Design the air bellows that bends one large knuckle in a rehabilitation glove.

It sits between two clips, 34 mm apart with the finger straight and 51.7 mm along the axis at the full 70° of bend. The wearer's joint lies midway, 18 mm below the axis. The clips' feet reach under the folds, 8.4 mm below the axis.

At each end, measured outward from the clip's face:
- a clip wall 1.3 mm thick with a 7.2 mm seat;
- a nipple with a 6.5 mm land and a 7.5 mm rib centred at 2.4 mm; the nipple stops the neck's end at 4.3 mm.

The nipples' noses also reach 10.5 mm into the folds, 6.5 mm thick at the root.

Air: 1 bar, peak 1.5, vacuum 0.8. Full bend at 1 bar needs 0.041 N m. Vented, it should rest part-bent. Life: 60,000 strokes. We use 60,000 a year.

The bellows must stretch far and spring back, so it is blow moulded in polyether TPU, 95 Shore A, and heat-set straight at a 3.6 mm pitch. Twelve folds are then 43.2 mm long when free, near the middle of the 34 to 51.7 mm stroke, which gives the part-bent rest.

Crests of 16.5 mm clear the clips' feet by 0.15 mm. Roots of 10 mm with a 0.45 mm wall leave 9.1 mm inside, clear of the noses. Air at 1 bar pushes with about 12.4 N. At full bend each fold is stretched by 0.7 mm, and together they take back about 4.7 N. The estimate at the joint is 0.066 N m. With ten folds the pull-back would exceed the air's push.

Each neck is 7 mm outside and 6.1 mm inside, so the 6.5 mm land stretches it tight. An 8 mm bead takes the nipple's rib and sits behind the clip's wall. Crease life needs a cycle test.

The model, in build123d:

```python
"""Knuckle bellows."""

import math
from itertools import pairwise
from typing import NamedTuple
from build123d import *

CREST_D, ROOT_D, END_GAP = 16.5, 10, 0.2  # the roots lie deep between the crests
CREST_R = 0.75
BELLOWS_WALL = 0.45
ROOT_R = 0.2
NECK_D, NECK_LENGTH, BEAD_D, BEAD_LENGTH, BEAD_FLANK = 7, 4.2, 8, 2, 0.5  # a neck passes its clip's wall, and its bead lies behind it


class Fold(NamedTuple):
    """A bellows as it lies between its two clips."""

    name: str
    length: float
    bend: float
    folds: int


LONG = 12
KNUCKLE = Fold("Knuckle bellows", 34, 0, LONG)
CLIP_WALL = 1.3
COLLAR_PLAY = 0.1


def along(fold, s):
    """The place s along a bellows from its rear clip; past either end it runs straight on."""
    if not fold.bend:
        return Pos(Y=s)
    on, radius = min(max(s, 0), fold.length), fold.length / math.radians(fold.bend)
    return Pos(0, 0, -radius) * Rot(X=-fold.bend * on / fold.length) * Pos(0, s - on, radius)


def fold_middle(fold):
    """A bellows' own origin: half way along, between its arc and its chord."""
    bend = math.radians(fold.bend)
    return along(fold, fold.length / 2) * Pos(Z=-fold.length / bend * (1 - math.cos(bend / 2)) / 2 if bend else 0)


def neck_line(inside):
    """A bellows' neck, as (radius, y) from the face of its clip, from its open end to its shoulder."""
    wall, bead = BELLOWS_WALL * inside, -CLIP_WALL - COLLAR_PLAY
    neck, crest, shift = NECK_D / 2 - wall, BEAD_D / 2 - wall, wall * math.tan(math.pi / 8)
    rear, front = bead - BEAD_LENGTH + shift, bead - shift
    return [(neck, -NECK_LENGTH), (neck, rear), (crest, rear + BEAD_FLANK), (crest, front - BEAD_FLANK), (neck, front), (neck, END_GAP + wall)]


def folded(fold, inside=False):
    """A bellows' outside or inside: a neck at each end, rounded roots and crests, and the cones between them."""
    steps, home, rounds = 2 * fold.folds, fold_middle(fold).inverse(), ROOT_R + CREST_R
    root, crest, step = ROOT_D / 2 + ROOT_R, CREST_D / 2 - CREST_R, fold.length / steps
    wrap = 90 - math.degrees(math.atan2(step, crest - root) - math.asin(rounds / math.hypot(step, crest - root)))
    neck, faces, circles = neck_line(inside), [], []

    def ring(place, radius, y):
        return Edge.make_circle(radius, Plane(place * Pos(Y=y) * Plane.XZ.location))

    for k in range(steps + 1):
        place = home * along(fold, k * step)
        centre, reach = (crest, CREST_R - inside * BELLOWS_WALL) if k % 2 else (root, -ROOT_R - inside * BELLOWS_WALL)
        radius, y = centre + reach * math.cos(math.radians(wrap)), abs(reach) * math.sin(math.radians(wrap))
        if k == 0:
            circles.append([*[ring(place, *point) for point in neck], ring(place, radius, y)])
        elif k == steps:
            circles[-1] += [ring(place, radius, -y), *[ring(place, r, -at) for r, at in reversed(neck)]]
        else:
            faces.append(place * Face.revolve(Edge.make_three_point_arc((radius, -y), (centre + reach, 0), (radius, y)), 360, Axis.Y))
            circles[-1].append(ring(place, radius, -y))
            circles.append([ring(place, radius, y)])
    faces += [Face.make_surface_from_curves(a, b) for run in circles for a, b in pairwise(run)]
    return Solid(Shell([Face(Wire([circles[0][0]])), *faces, Face(Wire([circles[-1][-1]]))]))


fold = KNUCKLE

with BuildPart() as bellows:
    add(folded(fold))
    add(folded(fold, inside=True), mode=Mode.SUBTRACT)

result = bellows.part
```
